The traction battery of a robot chassis drops into its frame from above. It must be carried along both sides and held against lifting and sliding. This part does that on one side; 200 are needed a year.

Lengths run forward from the rear face of the frame's cage, heights from the top of its floor tubes.
- Three 30 mm wide steel floor tubes, centred at 15, 260 and 500 mm, carry the part.
- The battery case reaches from 35 to 545 mm. Its floor sits 3 mm up, and its lower edges are rounded to a 3 mm outside radius.
- Its side wall has M6 nuts at 122.5 and 422.5 mm, 20 mm up, for screws from outside.
- Leave 1.9 mm beside the wall. A 1.6 mm washer fills most of it at each screw.
- Battery and fitted units weigh about 55 kg; allow 2 g.

One leg under the case and one beside it do both jobs, so I use 30 × 30 × 3 mm S235 angle, sawn to 545 mm. It starts at the rear face of the cage and ends level with the front of the case, welded to all three tubes.

The flat leg's 3 mm thickness sets the required floor height. After the upright and the 1.9 mm gap, about 25 mm of it lies under the case. Rolled angle has a 5 mm root radius, which the model leaves out; at that gap the case's rounded edge just clears it.

At 2 g each side carries 540 N. Over the 245 mm between tube centres, the bending moment is about 8 N m, or roughly 12 MPa in this section.

Two 6.6 mm holes in the upright leg, 300 mm apart and 20 mm up, meet the case's nuts. They are symmetrical about the middle, so the same piece fits both sides of the battery.

The model, in FreeCAD:

```python
"""Tray angle. Z runs along it from mid-length, 272.5 mm forward of the cage's rear face; Y is up from the floor tubes, and X points under the case."""

import FreeCAD as App
import Part
from FreeCAD import Vector

CLEAR = {3: 3.4, 4: 4.5, 5: 5.5, 6: 6.6, 8: 9, 10: 10.5, 12: 12.5, 14: 14.5}  # holes for screws, ISO 273 up to M10, closer above
CAGE_L = 1000
ANGLE, ANGLE_T = 30, 3
PACK = 510
PACK_AT = (-210, 85)
TRAY_L = CAGE_L / 2 + PACK_AT[0] + PACK / 2
TRAY_SCREWS = (-150, 150)
TRAY_SCREW_Z = 17

corners = [(0, 0), (ANGLE, 0), (ANGLE, ANGLE_T), (ANGLE_T, ANGLE_T), (ANGLE_T, ANGLE), (0, ANGLE), (0, 0)]
profile = Part.Face(Part.makePolygon([Vector(x, y, -TRAY_L / 2) for x, y in corners]))
angle = profile.extrude(Vector(0, 0, TRAY_L))
for z in TRAY_SCREWS:
    angle = angle.cut(Part.makeCylinder(CLEAR[6] / 2, ANGLE_T, Vector(0, ANGLE_T + TRAY_SCREW_Z, z), Vector(1, 0, 0)))

result = angle
Part.show(result)
```
